Design the tube that carries a small boat's propeller shaft through its hull and holds the grease round it. Distances run forward from the tube's aft end.

- Shaft: 3.95 in diameter, 5,000 rpm, not touching the tube.
- Aft bearing bush: a plug 6.03 in diameter and 10 long, pressed into your aft end. Its rim passes thrust to the fin, so you carry none.
- Fin: 8.2 bore from 0 to 25.
- Hull wall: 8.2 hole, crossed at about 106.
- Seal housing: socket 8.1 in diameter, from 122 to 130, closed at 130 except for the shaft.

The tube stays in its three outer seats for good, and no water may pass the hull wall. Most of it lies in fresh water for hours, and grease is packed in by hand once a year. 120 a year.

The outer seats settle the diameter: 8 leaves 0.05 to 0.1 all round for adhesive. The length is 130, to the bottom of the seal housing's socket.

Drawn brass tube, C260, comes in that form already, resists fresh water and bonds well. It only has to be faced to length and bored at one end. The 5 mm bore leaves about 0.5 round the shaft, enough for a sleeve of grease and no contact, and a wall of 1.5.

At the aft end a seat is reamed to 6.0 over 11, so the 6.03 bush presses in with 0.03 of interference and cannot bottom before its rim lands. The drill for the seat runs 1 deeper at 5.8, which gives the reamer room. The wall round the seat is still 1 mm. Both outer ends have 0.3 chamfers to enter their sockets.

The part in build123d (millimetres):

```python
"""Stern tube."""

from build123d import *

TUBE_D = 8
TUBE_BORE = 5
TUBE_X0 = 112
TUBE_X1 = 242
TUBE_SEAT_D = 6
TUBE_SEAT_L = 11
LOW, HIGH = (Align.CENTER, Align.CENTER, Align.MIN), (Align.CENTER, Align.CENTER, Align.MAX)

with BuildPart() as tube:
    Cylinder(TUBE_D / 2, TUBE_X1 - TUBE_X0, align=LOW)
    chamfer(tube.edges().filter_by(GeomType.CIRCLE), 0.3)
    Hole(TUBE_BORE / 2)
    with Locations(-Plane.XY):
        Cylinder(TUBE_SEAT_D / 2, TUBE_SEAT_L, align=HIGH, mode=Mode.SUBTRACT)
        Cylinder(TUBE_SEAT_D / 2 - 0.1, TUBE_SEAT_L + 1, align=HIGH, mode=Mode.SUBTRACT)

result = tube.part
```
